Four round leads, each 6 mm thick, twist in a pipe as a robot's forearm rolls, and must be held still where they leave it. They leave at the corners of a 28 mm square round the pipe's axis. By then they are already in place, so whatever grips them has to go on from the side. Its seat is a round recess, 68 mm across and 5 mm deep, with a 62 mm opening in its floor; a flat ring with the same opening is screwed down over it. Some grease and dust get there. With one in each robot, 300 are used a year.

A flat rubber disc does the job if it can be opened at each lead and then closed firmly. I cut it by laser from 6 mm NBR sheet, which stands grease and needs no mould at this volume.

The four holes are 5.4 mm, 0.6 mm under the leads, so each is gripped all round. A 0.4 mm slit runs outward from each hole through the rim, and the lead is pressed in through it.

The disc is 70 mm across, 2 mm more than its seat. Pushed in, its rim has to shorten by about π × 2 = 6 mm, while the four slits take up only 1.6 mm, so they shut tight. It is also 1 mm thicker than the seat is deep, and the ring clamps that away on a rim 3 mm wide. Outside each hole 8.5 mm of rubber remains up to the opening's edge.

The model, in CadQuery:

```python
"""J4 grommet."""

import math
import cadquery as cq

J4_GRIP = (28, 6)  # side of the square of holes, diameter of each bundle
GROMMET = 6
GROMMET_SQUEEZE = 0.6
GROMMET_SLIT = 0.4
J4_GROMMET = (68, 2)  # diameter, oversize

side, across = J4_GRIP
d = sum(J4_GROMMET)

# each slit runs outward from the centre of its hole through the rim
result = (
    cq.Workplane("XY")
    .circle(d / 2)
    .extrude(GROMMET)
    .faces(">Z")
    .workplane(origin=(0, 0, GROMMET))
    .rarray(side, side, 2, 2)
    .hole(across - GROMMET_SQUEEZE)
    .faces(">Z")
    .workplane(origin=(0, 0, GROMMET))
    .polarArray(side / math.sqrt(2) + d / 2, 45, 360, 4)
    .rect(d, GROMMET_SLIT)
    .cutThruAll()
)
```
